Between a pool cleaner's throat and its bag this piece passes leaves up to 50 mm across and keeps settled debris from falling back. Heights are from the top of the throat's neck: 115 mm bore, 120.6 mm outside, widening 0.6 degrees a side downward, with two opposite catches 10 mm wide and 0.8 mm proud about 8 mm down. At +71.6 mm a bag ring of 143 mm bore seats on a 3 mm sponge gasket of 152.6 mm mean diameter, pulled down with 36 N by a bayonet ring of 158 mm bore on two 9 mm pegs, square to the catches, out to radius 85 at +59 to +65; its tab catch lies 19.5 degrees past one, anticlockwise from above, at radius 80.9, +20 to +24. An 89 mm flap lies at +159 on two 3.4 mm studs, 20 mm apart and 36 mm off centre; sun and chlorine, 6,000 a year.

A plain cone would let everything slide back. This is a cup with a stand pipe in its middle: debris rises through the pipe, then sinks outside it and stays. The pipe narrows from the throat to 88 mm outside, which leaves about 26 mm to the bag ring for leaves to settle through, and its 84 mm bore still passes them going up.

The piece rests on the neck's top edge, with 0.15 mm of clearance round the neck and two notches for the catches, which keep it from turning when the bag is twisted off. The gasket lies in a groove in the cup's rim. The pegs are cored from outside, 9 mm deep, which leaves 2.1 mm of wall behind the cores where 5 mm deep ones would leave a thick spot of 6 mm, and two lugs give the thumb something to squeeze the lock's tab against.

ASA stands the sun. Most walls are about 2 mm, which suits injection moulding, with side cores for pegs, lugs and catch. The cup's outer wall keeps to 2.2 mm up to 3.5 mm below the rim's top, and only there steps out to carry the gasket. If its outside ran straight from the floor to the rim's edge, it would grow to 4.6 mm, cool some four times as slowly as the rest and sink. Pegs, lugs and catch are rooted in the thin wall. The catch is two ledges 1.3 mm thick, since a solid one, 4 mm high, would sink too. The lugs are 3 mm thick and may leave a slight sink mark inside the cup, where nothing seals.

The model, in build123d:

```python
"""Funnel. A cup round a narrower stand pipe: leaves and sand sink past its shut flap through a gap of 26 mm, and stay in the cup. Heights here are from the pool's floor: the top of the throat's neck is at z = 186."""

from math import atan2, cos, degrees, radians, sin, sqrt, tan
from build123d import *

DRAFT = 0.6  # degrees, on deep ribs, bosses and bores
SLOPE = tan(radians(DRAFT))
THROAT_R = 57.5
NECK_TOP = 186
NECK_R = 60.3  # outside, at its top
CATCH_Z = 177
CATCH_W = 10
FUNNEL_Z, FUNNEL_TOP, FUNNEL_R, FUNNEL_TOP_R = 161, 257, 75.2, 78.6
STANDPIPE_Z, STANDPIPE_TOP, STANDPIPE_R, STANDPIPE_WALL = 232, 345, 44, 1.8
FLAP_HINGE = (25, 31)
LEDGE_T = 2
FLAP_STUDS, FLAP_STUD_D = [(36, -10), (36, 10)], 3.4
PEG_Z, PEG_W, PEG_R = (245, 251), 9, 85
GASKET_R = 76.3
GASKET_W = 3
GASKET_Z = FUNNEL_TOP - 1.5
RIM_Z = FUNNEL_TOP - 3.5  # the rim's underside; the cup's wall below it is 2.2 thick
LOCK_TAB_TURN = 197
DETENT_TURN = LOCK_TAB_TURN + 2.5
DETENT_Z = (206, 210)
DETENT_R = 80.9
DETENT_W = 1
UP = (0, 0, 1)


def level(z):
    return Plane.XY.offset(z)


def polar(r, angle):
    return r * cos(radians(angle)), r * sin(radians(angle))


def outline(points, plane=Plane.XY):
    """A polygon; a third number rounds that corner."""
    corners = [p[:2] for p in points]
    if sum(a[0] * b[1] - a[1] * b[0] for a, b in zip(corners, corners[1:] + corners[:1])) < 0:
        corners.reverse()
    with BuildSketch(plane) as sketch:
        Polygon(*corners, align=None)
        for x, y, radius in (p for p in points if len(p) == 3):
            fillet(sketch.vertices().sort_by_distance((x, y, 0))[0], radius)
    return sketch.sketch


def section(points, at=(0, 0)):
    """The half section (radius, z) of a round form on the upright axis at that place."""
    return outline(points, Plane((*at, 0), x_dir=(1, 0, 0), z_dir=(0, -1, 0)))


def slab(x0, x1, y0, y1, plane, radius=0):
    corner = (radius,) if radius else ()
    return outline([(x0, y0, *corner), (x1, y0, *corner), (x1, y1, *corner), (x0, y1, *corner)], plane)


def sector(radii, angles, plane):
    (r0, r1), (a0, a1) = radii, angles
    with BuildSketch(plane) as sketch:
        with BuildLine():
            ThreePointArc(polar(r0, a0), polar(r0, (a0 + a1) / 2), polar(r0, a1))
            Line(polar(r0, a1), polar(r1, a1))
            ThreePointArc(polar(r1, a1), polar(r1, (a0 + a1) / 2), polar(r1, a0))
            Line(polar(r1, a0), polar(r0, a0))
        make_face()
    return sketch.sketch


def neck_r(z):
    return NECK_R + (NECK_TOP - z) * SLOPE


def funnel_r(z):
    """The outside of the cup's wall, below its rim."""
    return FUNNEL_R + (z - FUNNEL_Z) * SLOPE


def catch_notches():
    """The neck's catches snap into these."""
    with BuildPart() as notches:
        for side in (-1, 1):
            half = degrees(atan2(CATCH_W / 2 + 0.15, NECK_R))
            extrude(sector((NECK_R + 0.02, NECK_R + 3), (90 * side - half, 90 * side + half), level(CATCH_Z - 0.05)), NECK_TOP + 5 - CATCH_Z, taper=-DRAFT)
    return notches.part


def detent(grow, z):
    """The plan of the catch that clicks into a groove behind the lock ring's tab."""
    half, tip = DETENT_W / 2 + grow / 2, DETENT_R + grow
    return outline([(tip - 6, -half - 6), (tip, -half), (tip, half), (tip - 6, half + 6)], Plane((0, 0, z), x_dir=(*polar(1, DETENT_TURN), 0), z_dir=UP))


def fit(z, more=0):
    return neck_r(z) + 0.15 + more, z

floor, step, bore = FUNNEL_Z + 2.4, NECK_TOP, STANDPIPE_R - STANDPIPE_WALL
waist = bore + (STANDPIPE_TOP - STANDPIPE_Z) * SLOPE
inner, outer = GASKET_R - GASKET_W / 2 + 0.1, GASKET_R + GASKET_W / 2 - 0.1
with BuildPart() as funnel:
    revolve(section([fit(FUNNEL_Z + 1.5), fit(FUNNEL_Z, 0.8), (FUNNEL_R, FUNNEL_Z, 5), (funnel_r(RIM_Z), RIM_Z), (FUNNEL_TOP_R, RIM_Z), (FUNNEL_TOP_R, FUNNEL_TOP),
                     (outer, FUNNEL_TOP), (outer, GASKET_Z), (inner, GASKET_Z), (inner, FUNNEL_TOP), (inner - 0.9, FUNNEL_TOP), (FUNNEL_R - 2.2, floor, 2.6),
                     (fit(floor, 2.2)[0], floor, 1), (fit(step, 2.2)[0], step + 1), (THROAT_R + 1, step + 4), (waist + STANDPIPE_WALL, STANDPIPE_Z + 0.3, 40),
                     (STANDPIPE_R, STANDPIPE_TOP), (bore, STANDPIPE_TOP), (waist, STANDPIPE_Z, 40), (THROAT_R + 0.3, step), fit(step)]), Axis.Z)
    with BuildSketch(level(STANDPIPE_TOP)):  # ledge for the flap
        Circle(bore + 1)
        with Locations((FLAP_HINGE[1], 0)):
            Rectangle(100, 100, align=(Align.MAX, Align.CENTER), mode=Mode.SUBTRACT)
        with Locations(*FLAP_STUDS):
            Circle(FLAP_STUD_D / 2, mode=Mode.SUBTRACT)
    extrude(amount=-LEDGE_T)
    for z in (DETENT_Z[0], DETENT_Z[1] - 1.3):  # two thin ledges, since a solid catch would sink
        extrude(detent(0, z), 1.3)
    add(catch_notches(), mode=Mode.SUBTRACT)
    for side in (-1, 1):  # bayonet pegs, cored from outside
        root = Plane.YZ.offset(side * (funnel_r(PEG_Z[0]) - 1.5))
        extrude(slab(-PEG_W / 2, PEG_W / 2, *PEG_Z, root, 1.5), PEG_R - abs(root.origin.X), dir=(side, 0, 0))
        extrude(slab(2 - PEG_W / 2, PEG_W / 2 - 2, PEG_Z[0] + 2, PEG_Z[1] - 2, Plane.YZ.offset(side * PEG_R), 0.6), 9, dir=(-side, 0, 0), mode=Mode.SUBTRACT)
    for y, reach in ((3, 81), (20, 78.5)):  # thumb lugs
        extrude(slab(y - 1.5, y + 1.5, 206, 220, Plane.YZ.offset(1.2 - sqrt(funnel_r(213) ** 2 - y**2)), 1.2), sqrt(funnel_r(213) ** 2 - y**2) - 1.2 - reach)

result = funnel.part
```
